Six axles leave the crawler's sealed body. Each exit needs a piece that carries the shaft seal and keeps the outer bearing in.

Measure from the flat boss on the body's side cover, 46 mm across. Its bore is 28.01 mm, with a 1.4 mm chamfer at the mouth for a 28 x 1 O-ring. The bearing's outer ring, 28 mm in diameter, ends 3 mm below the boss face and should keep about 0.15 mm of end play. The metal round the bore is 11 mm deep for threads. The shaft is 12 mm, and the stock seal is 12 x 22 x 5 with two opposed lips. From 6 mm outside the boss face the shaft has a keyway, and on the four end axles its 4 mm key stands 1.5 mm proud. There a turning coupling, 24 mm across, begins 4.5 mm outside the boss face. On the two middle axles a fixed block begins at the same distance and covers the piece, but for an 18 mm hole round the shaft.

Inside is nitrogen at 0.5 bar, outside sewage up to 10 m deep. Dealers will change seals, so the piece must come off without a lever on its sealing faces. We need 600 a year.

The piece is round and sits in sewage, so it is turned from 303 stainless bar, which needs no coating. The screw holes are drilled in a jig.

A 27.94 mm pilot centres it in the bore and reaches 2.85 mm down, which leaves the bearing its 0.15 mm. The O-ring lies in the corner between pilot, flange and chamfer.

The seal's pocket, 22 mm wide and 5 mm deep, opens inward. A 1.35 mm lip with a 15 mm hole closes its outer end, so the gas pushes the seal against metal and not out of its seat. Below about 5 m the water outweighs the gas and presses the seal inward, at 10 m with some 13 N; its press fit holds that, with the bearing close behind it.

The flange is 43 mm across and 3.5 mm thick, which leaves 1 mm to the coupling or the block. Only flush heads fit under the block, and all six pieces are alike: six countersunk M2.5 screws on a 36 mm circle. Two 3 mm jacking threads between them push the flange off for service. On the end axles the key comes out first, since it doesn't pass the 15 mm hole. A thin sleeve over the keyway guards the new seal's lips.

CAD program (build123d, mm):

```python
"""Axle flange. z runs outward along the axle from the crawler's middle plane; the boss face is at z = 49."""

import math
from typing import NamedTuple
from build123d import *

ADD = Mode.ADD
CUT = Mode.SUBTRACT
X, Y, Z = Vector(1, 0, 0), Vector(0, 1, 0), Vector(0, 0, 1)
HERE = Location()


def polar(r, angle):
    return r * math.cos(math.radians(angle)), r * math.sin(math.radians(angle))


def ring(r, count, first=0):
    return [polar(r, first + k * 360 / count) for k in range(count)]


def spot(at, way, turn=0):
    """A place at a point, with its z axis along a main direction."""
    return Location(Plane(at, x_dir=Y if abs(way.X) > 0.5 else X, z_dir=way)) * Rot(0, 0, turn)


class Screws(NamedTuple):
    """A set of like screws. grip: from the head's seat to the mouth of the thread. sealed: with an O-ring under the head.
    All go in with medium thread locker."""

    kind: str
    d: float
    length: float
    grip: float
    seats: list
    sealed: bool = False

    def at(self, *places):
        return self._replace(seats=[place * seat for place in places for seat in self.seats])

    def seen_from(self, place):
        return self.at(place.inverse())


def screws(kind, d, length, grip, way, points, sealed=False):
    return Screws(kind, d, length, grip, [spot(p, way) for p in points], sealed)


FLAT = "Flat screw"
CLEARANCE = {2: 2.4, 2.5: 2.9, 3: 3.4, 4: 4.5, 5: 5.5, 6: 6.6}
COUNTERBORE = {2: 4.2, 2.5: 5.1, 3: 6.2, 4: 7.8, 5: 9.5, 6: 11}
BEARINGS = {"6001": (12, 28, 8), "6003": (17, 35, 10), "6700": (10, 15, 4), "6801": (12, 21, 5), "6802": (15, 24, 5),
            "6803": (17, 26, 5), "688": (8, 16, 5), "696": (6, 15, 5), "6901": (12, 24, 6), "6903": (17, 30, 7)}
END_PLAY = 0.15  # of shafts between covers
LEAD = 0.5  # lead-in of bores and shaft ends
HULL_Y = 38
COVER_Y = (HULL_Y, 45)
BOSS_Y = 49
FLANGE_D, FLANGE_Y = 43, 52.5
FLANGE_SCREWS = screws(FLAT, 2.5, 8, FLANGE_Y - BOSS_Y, Z, [(*p, FLANGE_Y) for p in ring(18, 6)])


def outline(*corners):
    """A face through corners (x, y), or (x, y, radius) where one is rounded."""
    points, ends, edges = [Vector(*c[:2]) for c in corners], [], []
    for k, (corner, p) in enumerate(zip(corners, points)):
        a, b = (points[k - 1] - p).normalized(), (points[(k + 1) % len(points)] - p).normalized()
        r, half = corner[2] if len(corner) > 2 else 0, math.acos(max(-1, a.dot(b))) / 2
        ends.append((p + a * r / math.tan(half), p + b * r / math.tan(half)))
        if r:
            edges.append(Edge.make_three_point_arc(ends[-1][0], p + (a + b).normalized() * (r / math.sin(half) - r), ends[-1][1]))
    edges += [Edge.make_line(ends[k - 1][1], ends[k][0]) for k in range(len(ends)) if (ends[k - 1][1] - ends[k][0]).length > 1e-6]
    return facing_up(edges)


def facing_up(edges):
    face = Face(Wire.combine(edges)[0])
    return face if face.normal_at().Z > 0 else -face


def lathe_section(profile):
    """A half section through (diameter, z), or (diameter, z, chamfer)."""
    points, corners = [Vector(p[0] / 2, p[1]) for p in profile], []
    for k, (step, p) in enumerate(zip(profile, points)):
        near = (points[k - 1], points[(k + 1) % len(points)])
        corners += [p + (q - p).normalized() * step[2] for q in near] if len(step) > 2 else [p]
    return Plane.XZ * outline(*[(c.X, c.Y) for c in corners])


def turned(*profile, at=(HERE,), mode=ADD):
    """A profile revolved about the z axis of each place."""
    shape = revolve(lathe_section(profile), Axis.Z, mode=Mode.PRIVATE)
    add([place * shape for place in at], mode=mode)


def bore(at, *steps, lead=LEAD):
    """A stepped hole into each place, along its -z: (diameter, depth) from the mouth on."""
    profile, top = [(0, 0), (steps[0][0] + 2 * lead, 0)], -lead
    for d, depth in steps:
        profile += [(d, top), (d, -depth)] if top else [(d, -depth)]
        top = -depth
    turned(*profile, (0, top), at=at, mode=CUT)


def hole(at, d, depth):
    bore(at, (d, depth), lead=0)


def clear(set_, sunk=0):
    """Clearance holes for a set of screws, countersunk, or counterbored up to sunk above the seat."""
    d, head = CLEARANCE[set_.d], 2.24 * set_.d if set_.kind == FLAT else COUNTERBORE[set_.d]
    mouth = [(0, sunk), (head, sunk)] if sunk else [(0, 0)]
    turned(*mouth, (head, 0), (d, -(head - d) / 2 if set_.kind == FLAT else 0), (d, -set_.grip - 0.5), (0, -set_.grip - 0.5), at=set_.seats, mode=CUT)


pilot, back = BEARINGS["6001"][1] - 0.06, COVER_Y[0] + BEARINGS["6001"][2] + END_PLAY
with BuildPart() as flange:
    turned((22, back, LEAD), (pilot, back, LEAD), (pilot, BOSS_Y), (FLANGE_D, BOSS_Y), (FLANGE_D, FLANGE_Y, LEAD), (15, FLANGE_Y), (15, back + 5), (22, back + 5))
    clear(FLANGE_SCREWS)
    hole([Pos(*p, FLANGE_Y) for p in ring(18, 2, 90)], 3, FLANGE_Y - BOSS_Y)  # jacking threads

result = flange.part
```
